On a robot's carriage, two upright cheeks guide a vertical arm stage. This part joins their lower ends. Origin: the stage's centre; x to the rear, y sideways.

- Cheeks: aluminium, 20 mm thick, at y ±128, their feet from x -45 to 35, each with two M8 threads at x ±22.
- The stage passes through, from x -63 at the screw heads of its rack to beyond 130, and y ±100 with its rails. It is in place first; this part is slid on from the front.
- An air cylinder stands on this part at x 30, y 200. Its 40 mm boss reaches 32 mm down, and it has four M8 threads on a 66 mm circle. It presses down with 2.3 kN.
- A 40 mm buffer comes up from below at x 85, y 130 and ends the stroke.
- A grease unit is screwed on from above with M6 screws at x -92, y -75 and 25.
- Stay within y -160 and 260.
- 30 a year.

The plate is slid on from the front round the stage, so it is a U: a throat 208 mm wide, open at the back, with 4 mm to spare beside the rails and 7 in front. One leg is widened into a lobe for the cylinder and the buffer.

The cylinder stands 72 mm outside its cheek and tries to tip the plate, which then presses up against the other cheek with 2,270 x 72 / 256 = 640 N. The 40 mm strip across the front carries that: 640 x 232 / (40 x 20² / 6) = 56 MPa. Aluminium 6061-T6 allows about 240, so 20 mm is stiff rather than stressed, and it saves weight on a moving carriage.

Two M8 screws from below go into each cheek. A 41 mm hole passes the cylinder's boss, and the grease unit gets threads in the plate.

With the 41 mm hole only, the plate couldn't be screwed to anything. So it has ten more holes, all right through: 9 mm at x ±22, y ±128 for the cheeks; 9 mm at x 6.7 and 53.3, y 176.7 and 223.3 for the cylinder; M6 threads at x -92, y -75 and 25 for the grease unit. These threads narrow the front strip to 34 mm, but where it bends less: at y 25 it sees 640 x 153 / (34 x 20² / 6) = 43 MPa, still under the 56 at its end.

The outline is laser-cut and the holes are drilled in a jig; no face needs machining.

The model, in CadQuery:

```python
"""Bottom plate."""

import math
import cadquery as cq

GUIDE_25 = dict(h=22, top=40)
MID_Y = 375  # the stage's middle, from the robot's own datum
PLATE_T = 20
BALANCER_X = -555
BALANCER_Y = 575
MIDDLE_X = -585
MIDDLE_W = 156
CHEEK_Y = MIDDLE_W / 2 + GUIDE_25["top"] + PLATE_T / 2  # from the arm's middle

BALANCER_STEP = 66 / math.sqrt(8)  # from the cylinder's axis to its four screws, along x and along y
CHEEK_SCREWS = [(x, y) for x in (-22, 22) for y in (-CHEEK_Y, CHEEK_Y)]
BALANCER_SCREWS = [(BALANCER_X - MIDDLE_X + x, BALANCER_Y - MID_Y + y) for x in (-BALANCER_STEP, BALANCER_STEP) for y in (-BALANCER_STEP, BALANCER_STEP)]
LUBRICATOR_SCREWS = [(-92, -75), (-92, 25)]

edge, gap = CHEEK_Y + PLATE_T / 2 + 4, MIDDLE_W / 2 + GUIDE_25["h"] + 4

# corners (x, y, radius)
corners = [(-110, -edge, 6), (38, -edge, 6), (38, -gap, 3), (-70, -gap, 8), (-70, gap, 8), (112, gap, 6), (112, 165, 10), (70, 246, 15), (-25, 246, 15), (-110, edge, 10)]

plate = cq.Workplane("XY").polyline([(x, y) for x, y, _ in corners]).close().extrude(PLATE_T)
for x, y, radius in corners:
    plate = plate.edges(cq.selectors.NearestToPointSelector((x, y, PLATE_T / 2))).fillet(radius)

result = (
    plate.faces(">Z")
    .workplane(origin=(0, 0, 0))
    .tag("top")
    .pushPoints([(BALANCER_X - MIDDLE_X, BALANCER_Y - MID_Y)])
    .hole(41)
    .workplaneFromTagged("top")
    .pushPoints(CHEEK_SCREWS + BALANCER_SCREWS)
    .hole(9)  # for M8, from below
    .workplaneFromTagged("top")
    .pushPoints(LUBRICATOR_SCREWS)
    .hole(6)  # M6, from above
)
```
